This seal lies between the top cover and the open rim of a small oil tank. Sizes are measured in the plane of the rim, inward from its outer edge.
- The rim is 70 mm square, narrowing to 68.6 mm along the front. Its inner edge is 2.8 mm in.
- The cover has a groove 1.6 mm deep, from 1.0 to 3.7 mm in. Outside the groove the cover rests directly on the rim.
- At the corners, groove and rim edge run at 45°, inside the cover screws: the groove's outer side 40.0 mm from the centre, the rim's inner edge 38.2 mm.
- The seal must lie wholly on the rim.
- It keeps in splashing mineral oil and keeps out coolant, at 5 to 40 °C, without pressure.
- 10,000 a year.

Only splash has to be held, so a flat ring cut from soft sheet is enough. NBR takes mineral oil, and a steel-rule die cuts the outline in one stroke.

The ring runs from 1.0 to 2.8 mm in from the edge, which uses all of the rim that the groove covers. That makes a web 1.8 mm wide.

It is 2 mm thick. When the cover lands on the rim, the groove leaves 1.6 mm, a squeeze of 20% that does not depend on how hard the screws are tightened. The groove is 0.9 mm wider than the ring, so the rubber has room to bulge inward.

The corners are cut at 45° and pass inside the screws, so the screw holes need no seal of their own. Their ends are rounded to 2 mm.

The model, in FreeCAD:

```python
"""Cover gasket."""

import math

import FreeCAD as App
import Part
from FreeCAD import Vector

MOUTH = 70
WALL = 2.8
SIDE_DRAFT = 0.6
BACK_R = 5
COVER_LIP = 1
GASKET_T = 2
GASKET_R = 2
COVER_SCREWS = 60.5
CORNER_LAND = 1.8


def slope(angle):
    return math.tan(math.radians(angle))


PARTING_Y = BACK_R - MOUTH / 2


def outline(inset=0):
    """The tank's section at its mouth; the sides lean in from the parting line."""
    half = MOUTH / 2 - inset
    back, front = (half - (y - PARTING_Y) * slope(SIDE_DRAFT) for y in (-half, half))
    corners = [(-back, -half), (back, -half), (front, half), (-front, half)]
    points = [Vector(x, y, 0) for x, y in corners]
    return Part.Face(Part.makePolygon(points + points[:1]))


def inner_outline(inset, corner_r):
    """The section further in, which passes inside the cover's screws, as a solid GASKET_T thick."""
    across = COVER_SCREWS * math.sqrt(2) - 2 * (CORNER_LAND + inset)
    square = Part.makeBox(across, across, GASKET_T, Vector(-across / 2, -across / 2, 0))
    square = square.rotated(Vector(0, 0, 0), Vector(0, 0, 1), 45)
    solid = outline(inset).extrude(Vector(0, 0, GASKET_T)).common(square)
    upright = [e for e in solid.Edges if e.BoundBox.ZLength > GASKET_T / 2]
    return solid.makeFillet(corner_r, upright)


gasket = inner_outline(COVER_LIP, GASKET_R).cut(inner_outline(WALL, GASKET_R))

result = gasket
Part.show(result)
```
